We need a pin that ends the base rotation of a robot if the control fails. It stands upright in a 50 mm bore, 60 mm deep and vented through its floor, in an iron casting; call the casting's top face zero. A lug on the turning column hits it from either side, on a flat flank that starts 94 mm up. Other metal sweeps past at 122 mm. A polyurethane sleeve, 50 mm outside and made to fit the pin, goes over it to soften light contact.

In a full-speed crash the pin has to give way and soak up energy. Lug and casting are safe to 50 kN, so it must yield below that, yet hold 30 kN. It gets replaced afterwards. Oil mist and coolant are about. Volume: 1,500 a year.

The pin is a fuse, so its material should be soft and tough. A hardened pin would pass the blow on to the lug. S355 bar, turned, bends a long way before it breaks.

The neck's diameter sets the load. The lug bears between 94 mm and the pin's top at 114 mm, on average 102 mm above the neck's foot. S355 bar of this thickness yields at 335 MPa, so a 38 mm neck bends fully at 38³ / 6 × 335 MPa = 3.06 kN m, or 30 kN at the lug. As the pin bends it leans away, so that only the lug's lower edge bears, 92 mm above the neck's foot. S355 hardens to a tensile strength of 470 to 630 MPa, which puts 47 to 63 kN on the lug. Made from just any S355 bar, the pin could thus pass the 50 kN limit by 13 kN. So the bar is ordered with a certificate for a tensile strength of 500 MPa at most: 38³ / 6 × 500 MPa / 92 mm is 49.7 kN. Much S355 is stronger, so a bar without this certificate isn't used.

The shank is ground to 50.04 mm for a press fit over the full 60 mm. It ends 2 mm above the casting, where it forms a ledge for the sleeve. A 1.6 mm radius at the neck's foot keeps a crack from starting there. The top at 114 mm leaves 8 mm below the metal that sweeps past. The pin has nothing to pull it by: after a crash, saw off the neck, drill and tap the shank M20, and draw it out with a puller.

The model, in OpenSCAD:

```openscad
// Stop pin.

$fn = 96;

PRESS = 0.04;  // interference of pressed pins and bushes

STOP_PIN_D = 50;
STOP_PIN_SUNK = 60;

// of S355 bar with a certificate for a tensile strength of 500 MPa at most
seat_d = STOP_PIN_D + PRESS;
seat_end = 2;
shank_d = 38;
shank_end = 114;
edge = 1;    // chamfer of the outer corners
root = 1.6;  // radius at the shoulder

// The points of an arc about a centre, clockwise from one angle down to another.
function arc(centre, r, from, to) =
    [for (a = [from : -360 / $fn : to]) centre + r * [cos(a), sin(a)]];

module stop_pin() {
    rotate_extrude()
        polygon(concat(
            [
                [0, -STOP_PIN_SUNK],
                [seat_d / 2 - edge, -STOP_PIN_SUNK],
                [seat_d / 2, -STOP_PIN_SUNK + edge],
                [seat_d / 2, seat_end - edge],
                [seat_d / 2 - edge, seat_end]
            ],
            arc([shank_d / 2 + root, seat_end + root], root, 270, 180),
            [
                [shank_d / 2, shank_end - edge],
                [shank_d / 2 - edge, shank_end],
                [0, shank_end]
            ]
        ));
}

stop_pin();
```
